When a pool cleaner is lifted out, the water in its hull must run out through the tail, but while its pump runs, suction inside the hull must close those same openings. One flap serves a group of five windows, each 14.4 mm wide and 12 mm high, at 17 mm pitch; from the middle window's centre, four 4 mm holes lie 10.5 mm higher, 12 and 36 mm to either side. The wall is about 3.7 mm thick there and leans outward by 18 degrees as it rises. Leaves and grit pass through. The flap lives in chlorinated water and sun, and 40,000 are needed each year.

A leaf caught in one window shouldn't hold the others open. So the flap is one silicone sheet, 90 mm wide and 1.4 mm thick, slit into five tongues that move separately. Silicone stays supple in chlorine and sun.

Each tongue is at least 15.8 mm wide and overlaps its window by at least 0.7 mm on each side and 2.5 mm below. Suction presses these edges on the wall; water from inside swings the tongue out. The slits end 1 mm above the windows, and there the tongues bend.

Above that, the sheet stays whole and carries four studs. Their barbs are pulled through the 4 mm holes, so that fitting takes no screws and a worn flap can be changed by hand. A barb alone would leave nothing to pull: when its widest point meets its hole, its tip is only 2.3 mm further in, still inside the 3.7 mm wall. So each stud runs on into a tail 2.6 mm thick and 15 mm long, of which 13.6 mm then stands out inside the hull. It is pulled from there and then cut off.

The sheet lies along the 18 degree slope, while the studs point level, as the holes do. I compression mould it on a slant, so that the studs lie along the tool's opening direction.

The model, in build123d:

```python
"""Drain flap."""

from functools import cache
from math import radians, tan
from build123d import *

BELLY = 18
HULL_ROWS = [(BELLY, 150, -166, 30), (21, 152, -181, 38), (32, 152, -192, 44), (55, 152, -199.5, 48), (160, 152, -201, 48)]  # z, half width, tail, corner
DRAIN_W = 90
DRAIN_Z = 41
DRAIN_PITCH = 17
DRAIN_STUD_Z = 51.5
DRAIN_STUDS = (-36, -12, 12, 36)
DRAIN_ROOT = 48
STUD_D = 4  # pull-through studs of the soft pieces
STUD_TAIL = 15  # pulled from inside the hull, then cut off
FORE = (0, 1, 0)
CUT = Mode.SUBTRACT


def skin(wires, ruled=True):
    return Solid.make_loft(list(wires), ruled)


def figure(corners, plane=Plane.XY, inset=0):
    """A polygon through (u, v) or (u, v, radius), anticlockwise, moved inward by inset."""
    points, moved = [Vector(*c[:2]) for c in corners], []
    for before, here, after in zip(points[-1:] + points, points, points[1:] + points[:1]):
        a, b = ((q - p).normalized().rotate(Axis.Z, 90) for p, q in ((before, here), (here, after)))
        moved.append(here + (a + b) * (inset / (1 + a.dot(b))))
    with BuildSketch() as sketch:
        Polygon(*moved, align=None)
        for corner, at in zip(corners, moved):
            if len(corner) > 2:
                fillet(sketch.vertices().sort_by_distance(at)[0], corner[2])
    return plane * sketch.sketch.face().outer_wire()


def prism(corners, plane, start, end, draft=0):
    """That polygon drawn out along the plane's normal, narrowing by draft toward the end."""
    if not draft:
        return Solid.extrude(Face(figure(corners, plane.offset(start))), plane.z_dir * (end - start))
    return skin([figure(corners, plane.offset(start)), figure(corners, plane.offset(end), abs(end - start) * tan(radians(draft)))])


def turned(profile):
    """A solid of revolution about z through (radius, z)."""
    return Solid.revolve(Face(figure(profile, Plane.XZ)), 360, Axis.Z)


def slab(x0, x1, y0, y1, z0, z1):
    return Solid.make_box(abs(x1 - x0), y1 - y0, z1 - z0, Plane((min(x0, x1), y0, z0)))


def stud(at, way, grip):
    """A soft stud whose barb starts at the distance grip from the point at, with a tail to pull it through its hole."""
    r, tip = STUD_D / 2, grip + 2.5
    return Plane(at, z_dir=way) * turned([(0, -1), (r + 0.05, -1), (r + 0.05, grip), (r + 0.6, grip + 0.2), (r - 0.7, tip),
                                          (r - 0.7, tip + STUD_TAIL), (0, tip + STUD_TAIL)])


def drain_face(z):
    """The y of the chassis's sloping tail at that height."""
    (z0, _, y0, _), (z1, _, y1, _) = HULL_ROWS[2:4]
    return y0 + (y1 - y0) * (z - z0) / (z1 - z0)


@cache
def make_drain_flap():
    """Five tongues that hang over the drain windows; drawn on the chassis's tail.
    The middle window's centre is at x = 0, y = -194.9, z = 41 on the wall's outer face; +y points into the hull, +z up."""
    low, high, thick = DRAIN_Z - 8.5, DRAIN_STUD_Z + 3.3, 1.5
    with BuildPart() as part:
        add(prism([(drain_face(low), low), (drain_face(high), high), (drain_face(high) - thick, high), (drain_face(low) - thick, low)], Plane.YZ,
                  -DRAIN_W / 2, DRAIN_W / 2))
        add([slab((k + 0.5) * DRAIN_PITCH - 0.6, (k + 0.5) * DRAIN_PITCH + 0.6, -210, -180, low - 1, DRAIN_ROOT) for k in range(-2, 2)], mode=CUT)
        add([stud((x, drain_face(DRAIN_STUD_Z) - 0.7, DRAIN_STUD_Z), FORE, 5.2) - behind_drain(thick - 0.2) for x in DRAIN_STUDS])
    return part.part


def behind_drain(depth):
    return prism([(drain_face(20) - depth, 20), (drain_face(70) - depth, 70), (-260, 70), (-260, 20)], Plane.YZ, -150, 150)


result = make_drain_flap()
```
